This is the upper cover of a folding camera quadcopter. It closes the body over the electronics and carries the GPS receiver. Datum: ground level, midway between the motors; x left, y rearward, z up, in mm.

- It meets the frame's rim at z 54, with half widths of 21 at y −86.3, 33.3 at −71.5, 35.4 at −44 and 27.6 at −3. Behind that it runs between two trims, with half widths of about 19.3 at y 27, 14.8 at 61 and 9.8 at 97. From y 40 to 64 the trims stand to about z 57 against its flanks.
- The frame has seats at z 48.3, screwed from below, at (±31.4, −45) and (±8.5, 69).
- The GPS board's top face is at z 57.5, with holes at (0, 30) and (0, 58). Its antenna reaches z 61.5 and needs a view of the sky.
- A 12.4 power button at (0, 88) has a 14.4 flange, which must stop at z 54.
- Blade tips sweep above z 63, at 60 to 71 from the axes at (±96, ±74).
- Warm air must escape behind y 40.
- Dry use, 0 to 40 °C; 50,000 a year.

The GPS antenna has to see through this cover, so it is plastic: ABS, injection moulded with a 1.2 mm wall. The crown rises to 68.5 mm along the middle and clears the antenna. The cheeks beside it stay near 61 mm where the blades pass.

The mould parts at z 54, and everything inside but the button's bore draws downward. Four bosses, 3.8 mm at their tips, reach down to the frame's seats and take 1.7 mm thread-forming screws in 1.35 mm pilots. Two more hold the GPS board. No screw shows from above.

The button runs in a 12.8 mm hole. The collar round it ends at z 54 and catches the 14.4 mm flange, so the button cannot fall out.

Warm air leaves through seven slots, 1.2 mm wide at the top, in each flank of the rear spine. They are open at the lower edge, so the mould forms them without slides. The trims cover them up to about z 57; the slots run on to 60.4, which leaves the top 3 mm free.

The model, in build123d:

```python
"""Top shell."""

from functools import cache
from math import acos, hypot, radians, sin, tan
from build123d import *

WALL = 1.2
DRAFT = 1.0
PIN_DRAFT = 0.6
PLAY = 0.1
COVE = 0.6
SHUT_OFF = 3.0  # the lean of an edge along which one half of the mould shuts on the other
BLEND, CHEEK_BLEND = 0.7, 1.2  # on the spine's edges; round the cheeks
PILOT_D = 1.35
BOSS_D = 3.8
WELL_FLOOR = 1.0
HEAD_ROOM = 1.8
PILOT_DEPTH = 5.5
DECK = 45.5
CREASE = 54.0
SEAT_TOP = DECK + HEAD_ROOM + WELL_FLOOR
BAND = [(0, -90.2, -0.4, -2.2), (11, -89.3, -0.4, -2.0), (21, -86.3, -0.2, -1.3), (29, -80.3, 0.3, -0.6), (33.3, -71.5, 1.4, 2.0),
        (34.9, -58, 1.4, 2.6), (35.4, -44, 1.2, 2.2), (35, -30, 1.0, 1.8), (32.9, -17, 0.4, 0.8), (27.6, -3, 0.3, 0.6)]
WAIST_Y = -3.0
TAIL_Y = 97.0
CHEEK_FROM, CHEEK_STEP, CHEEK_FOOT = -93.0, 6.0, 55.1
CHEEKS = [(15, -1.2, 4), (22, 0.9, 4), (28.8, 3.3, 4), (32.4, 5.5, 4), (34.1, 7.0, 4.1), (34.9, 8.1, 4.3), (35.4, 8.9, 4.6), (35.7, 9.5, 5),
          (35.8, 9.9, 5.4), (35.7, 10.1, 5.9), (35.5, 10.2, 6.4), (35.1, 10.1, 6.9), (34.2, 9.9, 7.3), (32.8, 9.5, 7.5), (30.7, 8.7, 7.5), (27.9, 7, 7.5)]
CROWN = [(-94, 53.8), (-83, 59), (-72, 63.2), (-58, 66.4), (-42, 68), (-22, 68.5), (0, 67.8), (25, 66.4), (50, 64.7), (70, 62.8), (82, 60), (91, 57.2), (100, 55.6)]
CROWN_FALL = 0.0045  # drop at x from the middle: this times x squared
SPINE_FRONT = [(10.2, -93), (11.5, -83), (15.4, -65.5), (21, -44), (25.8, -24), (28.3, -8)]
SPINE_REAR = [(28.3, -8), (24.6, 0), (22, 10), (19.3, 27), (16.7, 45), (14.8, 61), (12.6, 76), (9.8, TAIL_Y)]
SHELL_SCREWS = [(31.4, -45), (8.5, 69)]
VENT_FROM, VENT_PITCH, VENT_COUNT, VENT_TOP, VENT_WIDTH = 42.0, 3.4, 7, 60.4, 1.2
BUTTON_Y = 88.0
BUTTON_D = 12.4
GPS_Y, GPS_Z, GPS_PITCH = 44.0, 56.5, 28.0


def moved_in(points, insets):
    """The corners of an anticlockwise polygon, each drawn in by its inset."""
    out = []
    for k, (p, inset) in enumerate(zip(points, insets)):
        here = Vector(*p[:2])
        before, after = (here - Vector(*points[k - 1][:2])).normalized(), (Vector(*points[(k + 1) % len(points)][:2]) - here).normalized()
        out.append(here + Vector(0, 0, 1).cross(before + after) * (inset / (1 + before.dot(after))))
    return out


def joined(arcs):
    """A closed wire through corners (one point) and arcs (three), with straight runs between."""
    edges = []
    for arc, following in zip(arcs, arcs[1:] + arcs[:1]):
        edges += [Edge.make_three_point_arc(*arc)] if len(arc) == 3 else []
        edges.append(Edge.make_line(arc[-1], following[0]))
    return Wire(edges)


def corners(points):
    """A polygon of (x, y) or (x, y, corner radius)."""
    if sum(a[0] * b[1] - a[1] * b[0] for a, b in zip(points, points[1:] + points[:1])) < 0:
        points = points[::-1]

    def wire(inset):
        spots, arcs = moved_in(points, [inset] * len(points)), []
        for k, (p, here) in enumerate(zip(points, spots)):
            back, on = (spots[k - 1] - here).normalized(), (spots[(k + 1) % len(spots)] - here).normalized()
            if len(p) == 2:
                arcs.append([here])
                continue
            radius, half = max(p[2] + (inset if back.cross(on).Z > 0 else -inset), 0.3), acos(back.dot(on)) / 2
            arcs.append([here + back * (radius / tan(half)), here + (back + on).normalized() * (radius / sin(half) - radius), here + on * (radius / tan(half))])
        return joined(arcs)
    return wire


def rect(x0, y0, x1, y1, *radius):
    return corners([(x, y, *radius) for x, y in ((x0, y0), (x1, y0), (x1, y1), (x0, y1))])


def oblong(x, y, width, length, *radius):
    return rect(x - width / 2, y - length / 2, x + width / 2, y + length / 2, *radius)


def disc(x, y, d):
    return lambda inset: Wire.make_circle(d / 2 - inset, Plane((x, y, 0)))


def discs(points, d):
    return [disc(x, y, d) for x, y in points]


def both(points):
    """The points and their mirror images across the craft's middle."""
    return [*points, *((-x, *rest) for x, *rest in points[::-1])]


def tapered(outline, z0, z1, inset=0.0, draft=DRAFT):
    return Solid.make_loft([outline(inset).moved(Pos(0, 0, z0)), outline(inset + abs(z1 - z0) * tan(radians(draft))).moved(Pos(0, 0, z1))], True)


def pad(outlines, z0, z1, inset=0.0, draft=DRAFT, within=None, mode=Mode.ADD):
    solids = [tapered(o, z0, z1, inset, draft) for o in (outlines if isinstance(outlines, list) else [outlines])]
    add([s for solid in solids for s in (solid & within).solids()] if within else solids, mode=mode)


def pocket(outlines, z0, z1, inset=0.0, draft=DRAFT):
    pad(outlines, z0, z1, inset, draft, mode=Mode.SUBTRACT)


def keep(outline, z0, z1, inset=0.0, draft=DRAFT):
    pad(outline, z0, z1, inset, draft, mode=Mode.INTERSECT)


def screw_bosses(points, tip, root, depth=PILOT_DEPTH, within=None):
    pad(discs(points, BOSS_D), tip, root, draft=-DRAFT, within=within)
    pocket(discs(points, PILOT_D), tip, tip + depth * (1 if root > tip else -1), -0.02, PIN_DRAFT)


def band(level=0, hollow=False, tail=WAIST_Y):
    """The outline of the frame's front part at its rim, z 54 (0), or lower down at z 45.5 (1) or z 35 (2), run on to tail."""
    rows = [*both(BAND[1:])[len(BAND) - 1:], *BAND]

    def wire(inset):
        stand = [(0, *row[2:])[level] for row in rows]
        stand = [min(s, -0.3 * level) if hollow else s for s in stand]
        ends = [(rows[0][0] + 4.4, rows[0][1] + 14), *rows, (rows[-1][0] - 4.4, rows[-1][1] + 14)]
        spots = moved_in(ends, [0, *(inset - s for s in stand), 0])[1:-1]
        spots[0].Y = spots[-1].Y = WAIST_Y
        steps = [0.0]
        for a, b in zip(rows, rows[1:]):
            steps.append(steps[-1] + hypot(b[0] - a[0], b[1] - a[1]))
        back = [spots[-1], *([Vector(spots[-1].X, tail), Vector(spots[0].X, tail)] if tail > WAIST_Y else []), spots[0]]
        return Wire([Edge.make_spline(spots, parameters=steps), *(Edge.make_line(a, b) for a, b in zip(back, back[1:]))])
    return wire


def spine(inset):
    half = [*SPINE_FRONT, *SPINE_REAR[1:]]
    spots, n, m = moved_in(both(half), [inset] * 2 * len(half)), len(SPINE_FRONT), len(half)
    runs = [spots[:n], spots[n - 1:m], spots[m - 1:m + 1], spots[m:2 * m - n + 1], spots[2 * m - n:], [spots[-1], spots[0]]]
    return Wire([Edge.make_spline(run) if len(run) > 2 else Edge.make_line(*run) for run in runs])


@cache
def crown_body(inset=0.0):
    """All that lies under the spine's crown."""
    line, wide = Edge.make_spline([Vector(0, y, z - inset * (1.08 if y < -70 else 1)) for y, z in CROWN]), 32
    sections = []
    for k in range(25):
        _, y, z = line.position_at(k / 24)
        arch = [Vector(x, y, z - CROWN_FALL * x * x) for x in (-wide, 0, wide)]
        foot = [arch[-1], Vector(wide, y, 40), Vector(-wide, y, 40), arch[0]]
        sections.append(Wire([Edge.make_spline(arch, parameters=[0, 1, 2]), *(Edge.make_line(a, b) for a, b in zip(foot, foot[1:]))]))
    return Solid.make_loft(sections)


@cache
def cheek_body(inset=0.0):
    """All that lies under the two domed cheeks beside the spine."""
    across, sections = [-1.05, -1, -0.93, -0.84, -0.72, -0.55, -0.3, 0, 0.3, 0.55, 0.72, 0.84, 0.93, 1, 1.05], []
    for k, (half, rise, full) in enumerate(CHEEKS):
        y = CHEEK_FROM + k * CHEEK_STEP + 0.2 * inset
        arch = [Vector(u * (half - 0.6 * inset), y, CHEEK_FOOT - inset + rise * (1 - abs(u) ** full)) for u in across]
        foot = [arch[-1], Vector(arch[-1].X, y, 42), Vector(arch[0].X, y, 42), arch[0]]
        sections.append(Wire([Edge.make_spline(arch, parameters=across), *(Edge.make_line(a, b) for a, b in zip(foot, foot[1:]))]))
    return Solid.make_loft(sections)


@cache
def shell_body(inset=0.0):
    """The top shell's skin, or with an inset the room under it."""
    with BuildPart() as ridge:
        add(crown_body(inset))
        keep(spine, CREASE - 3, 72, inset)
        keep(band(tail=TAIL_Y + 5), CREASE - inset, 75, inset + PLAY)
        if inset in (0, WALL):
            fillet(ridge.faces().sort_by(Axis.Z)[-1].edges(), COVE if inset else BLEND)
    with BuildPart() as skin:
        add(cheek_body(inset))
        keep(band(tail=TAIL_Y + 5), CREASE - inset, 75, inset)
        if not inset:
            fillet(skin.faces().sort_by(Axis.Z)[-1].edges().sort_by(SortBy.LENGTH)[-1], CHEEK_BLEND)
        add(ridge.part)
    return skin.part


def gps_screws():
    return [(0, GPS_Y + s * GPS_PITCH / 2) for s in (1, -1)]


def spine_vents():
    return [tapered(oblong(s * 15.5, VENT_FROM + k * VENT_PITCH, 5.8, VENT_WIDTH), VENT_TOP, CREASE - 1, draft=-SHUT_OFF) for s in (1, -1) for k in range(VENT_COUNT)]


def button_hole():
    return tapered(disc(0, BUTTON_Y, BUTTON_D + 0.4), CREASE, 70, draft=-PIN_DRAFT)


@cache
def make_top_shell():
    inside = shell_body(WALL / 2)
    with BuildPart() as shell:
        add(shell_body())
        add(shell_body(WALL), mode=Mode.SUBTRACT)
        # bosses for the deck and the GPS, and the button's collar
        pad(discs(both(SHELL_SCREWS), BOSS_D + 0.15), CREASE, 70, draft=-DRAFT, within=inside)
        screw_bosses(both(SHELL_SCREWS), SEAT_TOP, CREASE + 0.5)
        screw_bosses(gps_screws(), GPS_Z + 1, 70, 5, within=inside)
        pad(disc(0, BUTTON_Y, BUTTON_D + 2.6), CREASE, 70, draft=-PIN_DRAFT, within=inside)
        add(button_hole(), mode=Mode.SUBTRACT)
        # air slots in the spine's flanks; open below so that the mould needs no slides
        add(spine_vents(), mode=Mode.SUBTRACT)
    return shell.part


result = make_top_shell()
```
